Wires from a powered hand run over the back of the wearer's wrist to a pack on the forearm. They need a flexible sleeve that never pulls on the wrist.

The sleeve bridges two rigid spigots that face each other, 41 mm from root to root with the wrist straight. Each is 28 × 7 mm with 3 mm corners and 3.5 mm long, with a barb standing 0.8 mm proud that begins 1.8 mm from its root. The wrist's axis lies 35 mm below the sleeve's centreline. The wrist bends 35° back and 50° forward, thousands of times a year. The cable inside is a loose braid about 3 mm thick. At the hand end the sleeve lies in a slot 39 mm wide. Sweat and sleeve friction. 200 a year, and it should come off without tools.

At 35 mm from the axis the wrist asks for 21 mm of shortening and 31 mm of stretch, from folds in a gap of 41 mm. Two cuffs of 3.5 mm leave 34 mm for them.

I use eight folds at 4.25 mm pitch with a 0.5 mm wall, moulded half open so they work both ways:

- Shut, sixteen walls stack to 8 mm, which gives 26 mm.
- Drawn out, each wall is √(3.8² + 2.125²) = 4.35 mm long. Sixteen make 70 mm, which gives 36 mm.

The crests stand 2.8 mm outside the spigot's size, so the sleeve is 33.6 mm wide and clears the slot by 2.7 mm a side. At the roots 25 × 4 mm stays open, enough for the braid.

Each cuff has an inner bead, 0.25 mm a side tighter than the spigot, that hooks behind the barb. It stretches on and off by hand.

The piece is silicone, pressed between two halves round a ribbed core, and soft enough to peel off it.

The model, in build123d:

```python
"""Bellows. x runs across the arm, y toward the hand, z away from the arm; the spigots' roots lie at y = 11 and y = 52, the sleeve's centreline at z = 5.5."""

from build123d import *

STRETCH = 0.25
DUCT_SIZE = (28, 7)
DUCT_R = 3
DUCT_Z = 5.5
BARB = 0.8
BELLOWS_START, BELLOWS_CUFF, BELLOWS_FOLDS, BELLOWS_PITCH = 11, 3.5, 8, 4.25
BELLOWS_ROOT, BELLOWS_CREST, BELLOWS_WALL, BELLOWS_BEAD = -1, 2.8, 0.5, 1.8
COLLAR_START = BELLOWS_START + 2 * BELLOWS_CUFF + BELLOWS_FOLDS * BELLOWS_PITCH


def duct_section(y, more=0):
    with BuildSketch(Plane.XZ.offset(-y)) as section:
        with Locations((0, DUCT_Z)):
            RectangleRounded(DUCT_SIZE[0] + 2 * more, DUCT_SIZE[1] + 2 * more, DUCT_R + more)
    return section.sketch.face()


def folds(cuff, fold):
    """Rows of (y, size over the duct's): a cuff from its end on, and half a fold up to its root."""
    rows = [(BELLOWS_START + y, more) for y, more in cuff] + [(COLLAR_START - y, more) for y, more in cuff]
    for k in range(BELLOWS_FOLDS):
        rows += [(BELLOWS_START + BELLOWS_CUFF + (k + 0.5) * BELLOWS_PITCH + side * y, more) for y, more in fold for side in (-1, 1)]
    return Solid.make_loft([duct_section(y, more).outer_wire() for y, more in sorted(rows)], ruled=True)


def bellows_skin():
    return folds([(0, BELLOWS_CREST - 0.8), (1, BELLOWS_CREST)],
                 [(BELLOWS_PITCH / 2 - 0.3, BELLOWS_CREST), (BELLOWS_PITCH / 2 - 0.65, BELLOWS_CREST - 0.45), (0.4, BELLOWS_ROOT + 0.35), (0.15, BELLOWS_ROOT)])


def bellows_room(past=1):
    return folds([(-past, -STRETCH), (BELLOWS_BEAD - 0.1, -STRETCH), (BELLOWS_BEAD, BARB)],
                 [(BELLOWS_PITCH / 2 - 0.65 + BELLOWS_WALL, BELLOWS_CREST - BELLOWS_WALL), (0.35 + BELLOWS_WALL, BELLOWS_ROOT + 0.1), (0.4, BELLOWS_ROOT - BELLOWS_WALL)])


with BuildPart() as bellows:
    add(bellows_skin())
    add(bellows_room(), mode=Mode.SUBTRACT)

result = bellows.part
```
